Sits between a small brushless motor and the plate it hangs from.
- It must hold the two faces 3.5 mm apart.
- Four M2 screws on a 9 mm circle pass through from the plate into the motor and clamp the joint.
- The plate ends in lobes of 3 mm radius round those screws, and the motor's foot in lobes of 2 mm. Nothing should stand out past the plate's lobes.
- On the motor's axis a turning shaft end rises 1.5 mm above the motor's face, with a clip 4 mm across.
- Thrust of up to 3 N presses the motor towards the plate. The motor's foot reaches about 80 °C.
- Four to a craft: 12,000 a year.

Heat under lasting clamp load is the main demand. A print that softens near 80 °C would creep and let the screws go slack, so this one is ASA, printed solid.

The outline is a four-lobed cross, the same all the way up, so it prints flat without supports. Its lobes have a radius of 2.9 mm, 0.1 mm inside the plate's, and the hollows between them save material where no screw needs it.

The centre bore is 4.8 mm, which clears the turning clip by 0.4 mm all round and leaves 0.9 mm of wall to the screw holes. Those are 2.4 mm, to allow for a printed hole coming out small. The screws and not the spacer locate the motor, so no spigot is needed.

CAD program (CadQuery, mm):

```python
"""Motor spacer."""

import math
import cadquery as cq

M2_PRINTED = 2.4
MOTOR_BOLT_R = 4.5  # motor face: 4 x M2 on a 9 mm circle
MOTOR_LOBE_R = 3
SPACER_T, SPACER_BORE = 3.5, 4.8


def belt(circles):
    """The outline of a belt that runs anticlockwise round circles (x, y, r): r < 0 is a hollow."""
    runs = []
    for (x0, y0, r0), (x1, y1, r1) in zip(circles, circles[1:] + circles[:1]):
        heading = math.atan2(y1 - y0, x1 - x0) - math.asin((r1 - r0) / math.hypot(x1 - x0, y1 - y0))
        right_x, right_y = math.sin(heading), -math.cos(heading)
        runs.append(((x0 + right_x * r0, y0 + right_y * r0), (x1 + right_x * r1, y1 + right_y * r1)))
    outline = cq.Workplane("XY").moveTo(*runs[0][0])
    for (_, end), (following, _) in zip(runs, runs[1:] + runs[:1]):
        outline = outline.lineTo(*end).tangentArcPoint(following, relative=False)
    return outline.close()


def fourfold(quarter):
    """The circles of one quarter, turned four times about z."""
    return [(x * c - y * s, x * s + y * c, r) for c, s in ((1, 0), (0, 1), (-1, 0), (0, -1)) for x, y, r in quarter]


def cross_outline(lobe_r, hollow_xy, hollow_r):
    """Four lobes round the motor bolts."""
    return belt(fourfold([(MOTOR_BOLT_R, 0, lobe_r), (hollow_xy, hollow_xy, -hollow_r)]))


spacer = (
    cross_outline(MOTOR_LOBE_R - 0.1, 6.4, 3.6)
    .extrude(SPACER_T)
    .faces(">Z")
    .workplane(origin=(0, 0, 0))
    .hole(SPACER_BORE)
    .polarArray(MOTOR_BOLT_R, 0, 360, 4)
    .hole(M2_PRINTED)
)

result = spacer
```
